Four wires, each 1.6 mm over the insulation, pass from a cast lamp head into a plastic sensor box. Seal that passage and both fixing screws against rain, and hold the wires so that a tug doesn't reach the solder joints.

The casting has a pocket 29 × 12 mm and 1.2 mm deep, with 2.5 mm corners. In its middle a 7.5 mm hole, slightly tapered, goes on through 1.8 mm of metal. At 9 mm to each side of the middle stands a round collar of 5.6 mm, on which the screws tighten.

The box's flat wall closes the pocket, tight on the metal, with a 6 mm hole for the wires. Metal temperature is up to about 70 °C. One per lamp, 100,000 lamps a year.

One soft part seals the passage and both screws: a flat gasket with a plug on it, compression moulded in silicone. It can't hold the wires against a tug, so two cable ties do that.

The gasket is 27 × 10 mm and 1.5 mm thick. In the 1.2 mm pocket it is squeezed by 20%. Rubber keeps its volume, so it must spread by a quarter: without the collars' holes, from about 213 to 266 mm². The pocket offers some 290 mm², so it never fills solid and holds the box off.

Two 5.6 mm holes fit the collars, and the gasket runs right round them, so water in the joint can't reach the screw holes.

The plug is 7.6 mm across at its root for a 7.5 mm hole, tapers by 3° to lead in, and is 2.3 mm long. Four 1.5 mm holes at 2.6 mm pitch grip the 1.6 mm wires, with 1.1 mm of rubber between neighbours. That grip is too weak for a tug: 0.1 mm of squeeze in soft silicone presses on the wire with some 0.1 to 0.2 MPa, and over π × 1.6 × 3.8 = 19 mm², with a friction of 0.5, a wire slips at about 1 to 2 N. So a 2.5 mm cable tie sits on each side of the passage, close to it and pulled tight round all four wires, with its head turned away from the screws. With its head, the tie is about 8 mm across and can't follow the wires through. Pulled to 40 N, half of what it bears, it presses on the bundle with 2π × 40 = 250 N. Even with a friction of 0.2 that holds about 50 N, or 12 N a wire, and still 6 N a wire if the nylon slackens by half. Nylon 6.6 stands 85 °C, enough beside metal at 70 °C.

CAD program (CadQuery, mm):

```python
"""Neck grommet. A gasket round both screws, with a plug that grips the four wires"""

import math
import cadquery as cq

NECK_Y = -20
NECK_SCREWS = [(-9, NECK_Y), (9, NECK_Y)]
LIMITER_D = 5.6
GROMMET_W, GROMMET_H, GROMMET_D, GROMMET_L = 27, 10, 7.6, 3.8
WIRE_D, WIRE_PITCH = 1.6, 2.6  # a cable tie on each side of the passage takes any tug
RING_T = 1.5

plug_h = GROMMET_L - RING_T
plug = cq.Solid.makeCone(
    GROMMET_D / 2,
    GROMMET_D / 2 - plug_h * math.tan(math.radians(3)),
    plug_h,
    pnt=cq.Vector(0, 0, RING_T),
)

result = (
    cq.Workplane("XY")
    .rect(GROMMET_W, GROMMET_H)
    .extrude(RING_T)
    .edges("|Z")
    .fillet(3)
    .faces(">Z")
    .workplane(origin=(0, 0, 0))
    .pushPoints([(x, y - NECK_Y) for x, y in NECK_SCREWS])
    .hole(LIMITER_D)
    .union(cq.Workplane(obj=plug))
    .faces(">Z")
    .workplane(origin=(0, 0, 0))
    .rarray(WIRE_PITCH, WIRE_PITCH, 2, 2)
    .hole(WIRE_D - 0.1)
)
```
